Each of our 200,000 stepper motors a year must show its ratings on its side. The place is the painted flat of the stator, built of stacked steel sheets: 18 mm along the motor's axis and 27 mm across before the corners curve away. End caps border it at both ends, and their corner lugs reach 2 mm over the stator, from 13 mm either side of the flat's middle. The steel there gets to about 95 °C. It may stand out by 0.5 mm at most, and it has to stay on for the motor's life with some handling and oil.

A self-adhesive polyester film suits a flat steel side at 95 °C, where paper would brown and soak up oil. It is cut on a steel-rule die, the cheapest tool for a plain outline.

I make it 24 mm across the motor and 15 mm along it. That leaves 1.5 mm to the caps at each end and about as much to the curved corners, so a slightly crooked label still lies wholly on the flat. The lugs begin 1 mm beyond its ends. Corners are rounded to 1 mm, because sharp ones lift first when the motor is handled. At 0.1 mm thick it follows the slightly uneven edges of the sheets and hardly stands out.

CAD program (CadQuery, mm):

```python
"""Label."""

import cadquery as cq

LABEL_L, LABEL_W, LABEL_R, LABEL_T = 24, 15, 1, 0.1

label = (
    cq.Workplane("XY")
    .rect(LABEL_W, LABEL_L)
    .extrude(LABEL_T)
    .edges("|Z")
    .fillet(LABEL_R)
)

result = label
```
